Background: in a ball-screw slide, grease reaches the nut from a channel in the carriage above it. This part bridges the gap between the two.

Measured from the flat on the nut's flange:

- The flat has an M6 port, threaded 7.5 deep.
- The carriage's flat underside lies 5 mm above, with a 3 mm grease hole in line with the port.
- That distance strays by 0.25 either way, since the nut is centred on its screw at assembly. The nut also shifts sideways by 0.2.
- A housing wall stands 6.5 mm from the port's axis on one side.
- It must pass grease at gun pressure without leaking and without pushing the nut off centre.
- The carriage is lowered onto it, so the upper joint must close by itself.
- 800 a year, in grease, indoors.

The lower end can be a thread, but the upper joint has to close blind and follow a gap that varies by half a millimetre. An O-ring in the sleeve's top does that.

The head is 4.5 high, which leaves 0.5 mm to the carriage. The ring is 3 x 2.5 in a seat 1.45 deep, so its cord is squeezed by 0.55 mm, or 22%. With the gap's stray it stays between 12 and 32%. A 1.5 mm cord at the same squeeze would drop to about 5%.

The sleeve is turned from 10 mm hexagon brass bar, which cuts freely and gives the spanner flats without milling. The hexagon's corners reach 5.8 mm from the axis and clear the wall by 0.7.

The M6 shank is 6 long, and its top 1.5 is undercut, so the head seats on the flat. A 2.5 mm bore carries the grease.

The model, in FreeCAD:

```python
"""Grease sleeve. Screws into the nut's M6 port, and holds an O-ring up to the carriage; its head stands on z = 0"""

import math

import FreeCAD as App
import Part
from FreeCAD import Vector

AXIS_Z = 42  # the ball screw
BLOCK_CAP_DROP = 0.5
TUNNEL_Z = 71
NUT_FLATS = 48
SLEEVE_AF, SLEEVE_THREAD, SLEEVE_BORE, SLEEVE_NECK = 10, 6, 2.5, (4.6, 1.5)
SLEEVE_H = TUNNEL_Z - AXIS_Z - NUT_FLATS / 2 - BLOCK_CAP_DROP
SLEEVE_SEAT_D = 8.1
SLEEVE_SEAT = 1.45


def shank(d, length, neck, neck_l):
    """A shank down from z = 0, with a chamfered tip and a neck under the head."""
    tip = Part.makeCone(0.4 * d, d / 2, 0.1 * d, Vector(0, 0, -length))
    body = Part.makeCylinder(d / 2, 0.9 * length - neck_l + 0.1 * (length - d), Vector(0, 0, 0.1 * d - length))
    return [tip, body, Part.makeCylinder(neck / 2, neck_l, Vector(0, 0, -neck_l))]


neck, neck_l = SLEEVE_NECK
corner_r = SLEEVE_AF / 2 / math.cos(math.pi / 6)
corners = [
    Vector(corner_r * math.cos(i * math.pi / 3), corner_r * math.sin(i * math.pi / 3), 0)
    for i in range(6)
]
head = Part.Face(Part.makePolygon(corners + corners[:1])).extrude(Vector(0, 0, SLEEVE_H))
sleeve = head.multiFuse(shank(6, SLEEVE_THREAD, neck, neck_l)).removeSplitter()

bore = Part.makeCylinder(SLEEVE_BORE / 2, SLEEVE_THREAD + SLEEVE_H + 2, Vector(0, 0, -SLEEVE_THREAD - 1))
seat = Part.makeCylinder(SLEEVE_SEAT_D / 2, SLEEVE_SEAT + 1, Vector(0, 0, SLEEVE_H - SLEEVE_SEAT))
sleeve = sleeve.cut(bore).cut(seat)

result = sleeve
Part.show(result)
```
